A toy quadcopter holds its height with a pressure sensor, 2.5 x 2 mm and 0.95 mm high, on a board inside a shell that is open to the rotors' wash; this part must keep gusts off the sensor's port while slow changes of air pressure still reach it. The port is a 0.3 mm hole in the lid, 0.6 mm along and 0.4 mm across from the sensor's centre; at least 5.5 mm is free above the lid, and a socket stands 2.8 mm from that centre across the sensor. We need 100,000 a year, fitted by hand.

Pressure must pass but gusts must not, which is what open-cell foam does. A solid cap would need a vent of its own. The piece is die cut from plain strip, 4 x 4 x 2 mm with 0.5 mm corners.

At 4 mm square it overhangs the sensor by 0.75 mm at the ends and 1 mm at the sides, so air has to come through foam from every direction. It still leaves 0.8 mm to the socket. The 2 mm thickness uses less than half the height above the lid, so the shell never presses on the sensor.

The strip has no adhesive layer, because a full film of glue would close the port. One dab on the lid, clear of the hole, holds it.

The part in FreeCAD (millimetres):

```python
"""Barometer foam."""

import FreeCAD as App
import Part
from FreeCAD import Vector

BARO_FOAM = (4, 4, 2)
FOAM_CORNER = 0.5
size = BARO_FOAM

pad = Part.makeBox(size[0], size[1], size[2], Vector(-size[0] / 2, -size[1] / 2, 0))
corners = [
    e for e in pad.Edges
    if abs(e.Vertexes[0].Z - e.Vertexes[-1].Z) > size[2] / 2
]
pad = pad.makeFillet(FOAM_CORNER, corners)

result = pad
Part.show(result)
```
